- Floor of a pallet wrapper's film carriage. It holds two stretch rollers and a film reel, and rides high, so mass counts.
- Datum: mast centre line (x to the left) and the rear face of the carriage back (y rearward), mm. The back's four M5 screws enter the floor's edge at x -170, -74, 22 and 118, at half its thickness.
- Roller bearings 30 x 7 at (56, 148) and (-62, 148), in line with those in a top plate.
- Posts to the top plate, 16 mm spigots, at (121, 128) and (-175, 80).
- Reel spindle, M10 from below, at (313, 143); reel up to 250 across, 20 kg.
- Gate hinge pin 8 mm at (-180, 148). The gate swings 100° to the rear; a 10 mm screw head, 40 from the hinge and at (-142, 134) with the gate shut, must stop it both ways. Shut, the gate is held by a 6 mm latch pin that enters the floor at (95, 210).
- Four 10 mm pins slide through at (-150, 23), (95, 23), (165, 103), (165, 203); two M12 switches at (105, 83), (-95, 83).
- A caught fall presses 3.3 kN on the spindle (estimate).
- 300 a year.

The reel stands far out to the left, so floor and reel arm are one plate: a joint at the arm's root would sit where bending is worst. The weakest section is at x 165, where two pin holes leave 125 mm of width. A caught fall gives 3,300 x 148 / (125 x 10² / 6) = 234 MPa there. 6061-T6 yields at 276 MPa, so 10 mm holds; 8 mm would reach 366 MPa.

The outline and the clearance holes are laser-cut. The bearing and post seats are then bored in one set-up, because their spacing sets how the rollers line up. The hinge pin's hole is reamed there too, to 7.98 mm for a press fit, and the latch pin's to 6.1 mm; a laser is too coarse for either. The two switch holes, drawn at 12 mm, are tapped M12 x 1, since each switch has only one nut, above the floor. Bearing seats are 29.98 mm and 7 mm deep, a press fit that locates the rollers, with a 26 mm opening through the 3 mm left below.

An arc slot 11 mm wide takes the gate's screw head, and its two ends are the gate's stops. Post and spindle screws are countersunk from below, so that the underside stays flat. The edge threads are 14 mm deep.

The part in CadQuery (millimetres):

```python
"""Carriage floor.

x counts from the mast's centre line; the rear face of the carriage back lies at y = 282, and the floor's underside at z = 0.
"""

import math
import cadquery as cq

PLATE = 8
TROLLEY_Y = 266
BACK_Y, CARRIAGE_X, CARRIAGE_REAR = TROLLEY_Y + PLATE, (-192, 138), 510
CARRIAGE_T = 10
POSTS = [(121, 410), (-175, 362)]
POST_SPIGOT = (16, 2.5)
EDGE_SCREWS_X, EDGE_THREAD = [-170 + 96 * k for k in range(4)], 14
GATE_AT = (-180, 430)
GATE_SWING = 100
GATE_STEP = 59  # idlers and rollers lie in turn on arcs about the hinge, so far apart
FAST_AT, SLOW_AT = [(GATE_AT[0] + k * GATE_STEP, GATE_AT[1]) for k in (2, 4)]
GATE_STOP = (40, -20)
GATE_PIN = (8, 20)
LATCH_AT = (95, 492)
HANGERS, HANGER_D, TRIP_SWITCHES = [(-150, 305), (95, 305), (165, 385), (165, 485)], 10, [(105, 365), (-95, 365)]
REEL_AT = (313, 425)
CLEAR = {3: 3.4, 4: 4.5, 5: 5.5, 6: 6.6, 8: 9, 10: 11, 12: 13}  # clearance holes for screws
PITCH = {3: 0.5, 4: 0.7, 5: 0.8, 6: 1, 8: 1.25, 10: 1.5, 12: 1.75, 14: 2}  # ISO coarse threads
SUNK_HEAD = 2.24  # of the thread's diameter


def tapped_hole(d, thread):
    """The half section (radius, depth) of a tapped hole, from its drill point out to its mouth."""
    core = (d - PITCH[d]) / 2
    drilled = thread + 3 * PITCH[d]
    return [(0, 0), (0, drilled + 0.6 * core), (core, drilled), (core, thread), (d / 2, thread), (d / 2, 0)]


ROLLERS = [SLOW_AT, FAST_AT]
BACK_REAR = BACK_Y + PLATE
SEAT_D, SEAT_DEEP, SEAT_THROUGH = (29.98, 30.02), 7, 26  # for 6903 bearings: the lower is pressed in, the upper slides
POST_SEAT = (POST_SPIGOT[0] + 0.03, 3)
GATE_PIN_HOLE, LATCH_HOLE = GATE_PIN[0] - 0.02, 6.1


def floor_outline(front):
    """The floor's corners (x, y, radius)."""
    (x0, x1), (x, y) = CARRIAGE_X, REEL_AT
    return [(x0, front, 2), (x1, front, 2), (x1, y - 70, 30), (x + 50, y - 44, 16), (x + 50, y + 44, 16), (x1, CARRIAGE_REAR, 40), (x0, CARRIAGE_REAR, 12)]


def gate_slot(arc, wide, short=0.0):
    """A slot along the way of a point of the gate; short is taken off each end."""
    less = math.degrees(short / arc[0])
    start, end = arc[1] + less, arc[1] + GATE_SWING - less
    middle = (start + end) / 2
    inner, outer = arc[0] - wide / 2, arc[0] + wide / 2

    def at(r, angle):
        a = math.radians(angle)
        return (GATE_AT[0] + r * math.cos(a), GATE_AT[1] + r * math.sin(a))

    return (
        cq.Workplane("XY")
        .moveTo(*at(outer, start))
        .threePointArc(at(outer, middle), at(outer, end))
        .tangentArcPoint(at(inner, end), relative=False)
        .threePointArc(at(inner, middle), at(inner, start))
        .tangentArcPoint(at(outer, start), relative=False)
        .close()
        .extrude(CARRIAGE_T)
    )


CAP_HEAD = {3: 5.5, 4: 7, 5: 8.5, 6: 10, 8: 13, 10: 16, 12: 18}

corners = floor_outline(BACK_REAR)
floor = cq.Workplane("XY").polyline([(x, y) for x, y, r in corners]).close().extrude(CARRIAGE_T)
for x, y, r in corners:
    floor = floor.edges("|Z").edges(cq.selectors.NearestToPointSelector((x, y, CARRIAGE_T / 2))).fillet(r)

for d, spots in (
    (HANGER_D + 1, HANGERS),
    (12, TRIP_SWITCHES),
    (GATE_PIN_HOLE, [GATE_AT]),
    (LATCH_HOLE, [LATCH_AT]),
):
    floor = floor.faces(">Z").workplane(origin=(0, 0, 0)).pushPoints(spots).hole(d)

floor = floor.cut(gate_slot(GATE_STOP, CAP_HEAD[6] + 1, 0.5))  # its ends stop the gate

# seats for the bearings and the posts
floor = floor.faces(">Z").workplane(origin=(0, 0, 0)).pushPoints(ROLLERS).cboreHole(SEAT_THROUGH, SEAT_D[0], SEAT_DEEP)
floor = floor.faces(">Z").workplane(origin=(0, 0, 0)).pushPoints(POSTS).hole(*POST_SEAT)

# ISO 10642 screws from below, where the workplane's y points backwards
for d, spots in ((6, POSTS), (10, [REEL_AT])):
    floor = (
        floor.faces("<Z")
        .workplane(origin=(0, 0, 0))
        .pushPoints([(x, -y) for x, y in spots])
        .cskHole(CLEAR[d], SUNK_HEAD * d, 90)
    )

# threads in the front edge
for x in EDGE_SCREWS_X:
    floor = floor.cut(
        cq.Workplane("XY", origin=(x, BACK_REAR, CARRIAGE_T / 2))
        .polyline(tapped_hole(5, EDGE_THREAD))
        .close()
        .revolve(360, (0, 0), (0, 1))
    )

result = floor
```
